An electrician connects a power strip's feed cable inside this module, which slides into the strip's channel. Datum: module centre, front face; x runs toward the outlets.

- Channel: lip edges at y ±19.9, 1 mm thick, with beads 0.5 wide (y ±19.9 to ±20.4) to 1.85 deep; grooves to ±21.6, rear face 3.35 deep. Rounded screw ports of 2.3 mm radius, with axes at y ±19.4 and 22.5 deep, join the walls.
- Cable, 5 to 10 mm, arrives from −x, axis 22.5 deep.
- Terminal strip: 21 along x, 33.5 wide, 17.5 high, but only 30.7 wide above a height of 8.2, so that it passes inside the cover's rim; two 2.9 screws 11.5 apart across.
- Cable clamp: two 2.9 × 16 screws 23 apart; teeth 5 mm long below it.
- Flush cover, 34 wide: 2 mm hinge pips at x 28, 3.1 deep; rim 5 deep; a 16 mm wide latch hooks 0.8 mm under an edge at x −32 and is freed by screwdriver.
- Four 3.4 mm wires leave toward +x; one of them returns beneath the module, 38 mm deep.
- Flame-retardant; 10,000 a year.

A single PC-ABS V0 moulding combines front plate, room and cable guide. Two slides in the mould form the hinge holes.

The room is 34.4 mm wide and 19.7 mm deep, so the terminal strip's top lies 2.2 mm below the face. The back edges are chamfered to clear the screw ports.

A chute begins 30 mm deep, below the underside of a 10 mm cable, and rises to a saddle 22 mm deep. The clamp's bosses end 13 mm deep: with 5 mm teeth, the smallest opening is 13 + 5 to 22, or 4 mm. The bosses run on behind the floor, so that the 16 mm screws have full thread.

A window in the far wall lets the wires out low down. Two ledges, 5 mm deep, stop the cover's rim. The latch hooks under the 2 mm front plate, and a small slot there admits the screwdriver. Hooked tongues along both sides hold the box in the channel.

CAD program (FreeCAD, mm):

```python
"""Terminal box."""

import math
import FreeCAD as App
import Part
from FreeCAD import Vector

SIDE = 45
DRAFT = 0.5
SHELL = 1.5  # wall of the mouldings
PLAY = 0.15
LIP_Y, LIP_T = 19.9, 1
BEAD = 0.5
GROOVE_Y = 21.6
PILOT = 2.3
PLATE, SEAM = 2, 0.3
FACE_Y, TONGUE_Y, TONGUE_HOOK_Y, RAIL_Y = LIP_Y - PLAY, GROOVE_Y - PLAY, LIP_Y + BEAD + PLAY, 18.3
TONGUE_FRONT, TONGUE_BACK = -LIP_T - PLAY, -3.2
BOX_L = 68
ROOM_X, ROOM_Y, BOX_FLOOR = (-25.2, 31.4), 17.2, -19.7
WIRE_WINDOW_Y, WIRE_WINDOW_Z = 14.5, -11.5
STRIP_X, CLAMP_X, CLAMP_Y, BOSS_D = 19.3, -9.5, 11.5, 6.2
CLAMP_Z = -13
SADDLE_Z = -22
BOSS_END = -28.5
COVER_RIM = 5
COVER_OPEN = 95
KNUCKLE_R = 3.1
PIP_D = 2
COVER_PIVOT = Vector(ROOM_X[1] - KNUCKLE_R * math.tan(math.radians(COVER_OPEN / 2)), 0, -KNUCKLE_R)
LATCH_Y = 8
NOTCH_X, NOTCH_Y = -32, LATCH_Y + 0.3
CHUTE = [(NOTCH_X, -30), (CLAMP_X, SADDLE_Z), (CLAMP_X + 3, SADDLE_Z - 1), (CLAMP_X + 10, BOX_FLOOR)]  # leads the incoming cable over the saddle
POLE_PITCH = 11.5


def span(half, middle=0):
    return middle - half, middle + half


def block(x, y, z, draft=DRAFT):
    """A block over these ranges, which narrows by its draft from the first z to the second."""
    a, b, height = abs(x[1] - x[0]) / 2, abs(y[1] - y[0]) / 2, abs(z[1] - z[0])
    inset = height * math.tan(math.radians(draft))
    wedge = Part.makeWedge(-a, 0, -b, inset - b, inset - a, a, height, b, b - inset, a - inset)
    wedge.Placement = App.Placement(
        Vector(sum(x) / 2, sum(y) / 2, z[0]),
        App.Rotation(Vector(0, 1, 0), Vector(0, 0, z[1] - z[0])),
    )
    return wedge


def post(place, z, radius, draft=DRAFT):
    """A round post, which narrows by its draft from the first z to the second."""
    height = abs(z[1] - z[0])
    end_radius = radius - height * math.tan(math.radians(draft))
    return Part.makeCone(radius, end_radius, height, Vector(*place, z[0]), Vector(0, 0, z[1] - z[0]))


def prism(points, direction):
    return Part.Face(Part.makePolygon(points + points[:1])).extrude(direction)


def edges_at(shape, z, direction):
    """The straight edges at this height that run along the direction."""
    return [
        e for e in shape.Edges
        if all(abs(v.Z - z) < 1e-5 for v in e.Vertexes)
        and abs(e.tangentAt(e.FirstParameter).dot(direction)) > 0.9999
    ]


def mirrored(half):
    return [(-a, b) for a, b in reversed(half)] + half


def face_plate(length):
    """The face of a module, with a hooked tongue for each groove of the body."""
    profile = mirrored([(RAIL_Y, -PLATE), (RAIL_Y, TONGUE_BACK), (TONGUE_Y, TONGUE_BACK), (TONGUE_Y, TONGUE_FRONT),
                        (TONGUE_HOOK_Y, TONGUE_FRONT), (TONGUE_HOOK_Y, -PLATE), (FACE_Y, -PLATE), (FACE_Y, 0)])
    plate = prism([Vector(-length / 2, y, z) for y, z in profile], Vector(length, 0, 0))
    return plate.makeChamfer(SEAM, edges_at(plate, 0, Vector(0, 1, 0)))


def chute(wall, top):
    """The cable's way under the latch; with a wall, its outside."""
    floor = [(x, z - wall) for x, z in CHUTE]
    profile = [(NOTCH_X, top), *floor, (CHUTE[-1][0], top)]
    way = prism([Vector(x, -BOX_L, z) for x, z in profile], Vector(0, 2 * BOX_L, 0))
    return way.common(block((NOTCH_X, BOX_L), span(NOTCH_Y + wall), (0, -SIDE)))


def terminal_room():
    return block(ROOM_X, span(ROOM_Y), (0, BOX_FLOOR)).fuse(chute(0, 0))


back = BOX_FLOOR - SHELL
case = block((ROOM_X[0] + 1, ROOM_X[1] + SHELL), span(ROOM_Y + SHELL), (-PLATE, back))
case = case.makeChamfer(1.4, edges_at(case, back, Vector(1, 0, 0)))  # clears the screw ports
box = face_plate(BOX_L).fuse(case).fuse(chute(SHELL, -PLATE)).removeSplitter()
box = box.cut(terminal_room())
box = box.cut(block(span(0.7, NOTCH_X), span(2), (0, -PLATE), draft=0))  # a screwdriver frees the latch here
box = box.cut(block((ROOM_X[1] - 1.2, BOX_L), span(WIRE_WINDOW_Y), (back, WIRE_WINDOW_Z)))
for side in (-1, 1):
    box = box.fuse(block(span(0.75, ROOM_X[0] + 4), span(1, side * (ROOM_Y - 0.6)), (BOX_FLOOR, -COVER_RIM)))  # the cover shuts on these
    box = box.cut(block(span(1.6, COVER_PIVOT.x), span(2, side * (ROOM_Y + SHELL + 2)), (TONGUE_BACK, -0.95), draft=0))
box = box.cut(Part.makeCylinder(PIP_D / 2 + 0.1, 2 * (ROOM_Y + SHELL),
                                COVER_PIVOT - Vector(0, ROOM_Y + SHELL, 0), Vector(0, 1, 0)))

clamp_screws = [(CLAMP_X, y) for y in span(CLAMP_Y)]
strip_screws = [(STRIP_X, y) for y in span(POLE_PITCH / 2)]
for places, z in (
    (clamp_screws, (BOX_FLOOR, CLAMP_Z)),
    (clamp_screws + strip_screws, (back, BOSS_END)),
):
    box = box.multiFuse([post(place, z, BOSS_D / 2) for place in places]).removeSplitter()
for z, places in ((CLAMP_Z, clamp_screws), (BOX_FLOOR, strip_screws)):
    for place in places:
        box = box.cut(post(place, (z, BOSS_END), PILOT / 2 + 0.1, draft=0.7))

result = box.removeSplitter()
Part.show(result)
```
